Inside a pipe robot's drum, a small pinion drives the large gear of a turning head. Loose cables run close by and must not be drawn into the teeth. This part keeps them out.

Datum: the pinion's axis, on top of the plate that carries the motor.
- Pinion: 39 mm over the teeth, from 1 to 25 mm high.
- Gear: 147 mm over the teeth, axis 90 mm away, from 12 to 24 mm high.
- Above the gear, from 27 mm up, is a fixed round housing of 149 mm on the gear's axis; from 38 mm up it is 150 mm.
- The lowest parts of the ceiling lie at 46 mm.
- M3 threads in the motor plate, 31 mm to either side of the pinion, square to the line between the axes.
- No load but a cable's push; damp air.
- 20 a year.

Cables can reach the pinion from its back and sides, so the guard is a horseshoe wall round it, open only toward the gear. The wall is 2 mm thick with a 46 mm bore, which leaves 3.5 mm to the pinion's teeth.

On the gear's side it is cut to a 76 mm radius about the gear's axis. It so follows the gear with a gap of 2.5 mm and the housing with 1.5, or 1 where that is widest, and closes the nip from both sides. It is 45 mm high, which clears the ceiling by 1 mm and stands 20 mm above the pinion, so a cable would have to dip deep to reach the teeth.

Two ears, 3 mm thick, take the M3 screws outside the wall, where a key reaches them from above.

The curved cut and thin wall would be slow to mill, and 20 a year don't pay for a mould. Nylon printed from powder needs no tool, stands the damp and is tough enough for a pushing cable.

The part in build123d (millimetres):

```python
"""Pinion shroud."""

from build123d import *

CLEAR = {3: 3.4, 4: 4.5, 5: 5.5, 6: 6.6, 8: 9}
SIDES = (-1, 1)
MODULE = 1.5
HOUSING_D = 150
HEAD_TEETH = (24, 96)
SERVO_R = MODULE * sum(HEAD_TEETH) / 2
SHROUD_BORE, SHROUD_WALL, SHROUD_H, SHROUD_FOOT, SHROUD_SCREWS = 46, 2, 45, 3, [(0, s * 31) for s in SIDES]

with BuildPart() as shroud:
    with BuildSketch(), Locations((-SHROUD_BORE / 2, 0)):
        SlotCenterToCenter(SHROUD_BORE, SHROUD_BORE + 2 * SHROUD_WALL)
    extrude(amount=SHROUD_H)
    with BuildSketch():
        SlotCenterToCenter(2 * SHROUD_SCREWS[1][1], 10, rotation=90)
        with Locations(*SHROUD_SCREWS):
            Circle(CLEAR[3] / 2, mode=Mode.SUBTRACT)
    extrude(amount=SHROUD_FOOT)
    with BuildSketch():
        with Locations((-SHROUD_BORE / 2, 0)):
            SlotCenterToCenter(SHROUD_BORE, SHROUD_BORE)
        with Locations((-SERVO_R, 0)):
            Circle(HOUSING_D / 2 + 1)
    extrude(amount=SHROUD_H, mode=Mode.SUBTRACT)

result = shroud.part
```
